A delivery robot's battery must not hop or slide when the robot crosses a door sill or stops hard. Design the hold-down; 200 a year.

The pack is 166 (x) × 181 (y) × 125 mm high and weighs 4.9 kg. Its underside is zero, its centre x = y = 0. It rides on a tray, whose turned-up sides hold it in x with 0.5 mm of play on each side, and enters the robot from below, through a floor opening 189 mm long in y. The floor plate's underside is at +1.5, and M5 screws on a 36 × 212 pattern clamp the tray's tongues up against it from zero. Whatever you fasten goes between them.

On the pack's top, plugs occupy x from −53 to −37. A foam pad 50 mm wide, squeezed to 2 mm, goes on top of the pack. Reckon with 50 N upward.

One hat-shaped strap over the pack does the job and goes in with it. It is lasered from 1.5 mm DC01, bent four times and zinc-plated.

The inside is 182 mm long and 127 mm high. That leaves 0.5 mm at each end of the pack and 2 mm above it for the squeezed pad, which takes up the pack's tolerance. Outside it measures 185 mm, so it passes the 189 mm opening.

The feet are 24 mm long and as thick as the 1.5 mm space between tray and floor plate. The four M5 screws clamp all three, and the strap needs no screws of its own.

At 56 mm wide it covers the pad and stays 9 mm clear of the plugs. With 50 N spread along the top, the bending is at most 50 × 182 / 8 = 1.1 N m, about 54 MPa.

The part in build123d (millimetres):

```python
"""Battery strap."""

from build123d import *

SHEET_T = 1.5
CLEAR = {3: 3.4, 4: 4.5, 5: 5.5, 6: 6.6}
BATTERY = (166, 181, 125)
BATTERY_PAD = 2
STRAP_W = 56
STRAP_FOOT = 24
STRAP_SCREWS = (36, 212)


def grid(dx, dy):
    """The corners of a pattern dx by dy; a pitch of 0 leaves a pair."""
    return [(x, y) for x in sorted({-dx / 2, dx / 2}) for y in sorted({-dy / 2, dy / 2})]


def strip(path, t):
    """Section of a bent sheet: path is one face, the metal lies on its left, and each bend has an inner radius of t."""
    points = [Vector(p) for p in path]
    ways = [(b - a).normalized() for a, b in zip(points, points[1:])]
    lefts = [Vector(-way.Y, way.X) * t for way in ways]
    other = [p + shift for p, shift in zip(points, [lefts[0], *((a + b) / (1 + a.dot(b) / t ** 2) for a, b in zip(lefts, lefts[1:])), lefts[-1]])]
    with BuildSketch() as section:
        Polygon(*[(p.X, p.Y) for p in points + other[::-1]], align=None)
        for k in range(1, len(points) - 1):
            outer, inner = (points[k], other[k]) if ways[k - 1].cross(ways[k]).Z > 0 else (other[k], points[k])
            fillet(section.vertices().sort_by_distance(inner)[0], t)
            fillet(section.vertices().sort_by_distance(outer)[0], 2 * t)
    return section.sketch


half, high = BATTERY[1] / 2 + 0.5, BATTERY[2] + BATTERY_PAD
with BuildPart() as strap:
    extrude(Plane.YZ * strip([(-half - STRAP_FOOT, 0), (-half, 0), (-half, high), (half, high), (half, 0), (half + STRAP_FOOT, 0)], SHEET_T), STRAP_W / 2, both=True)
    with Locations(*grid(*STRAP_SCREWS)):
        Hole(CLEAR[5] / 2)

result = strap.part
```
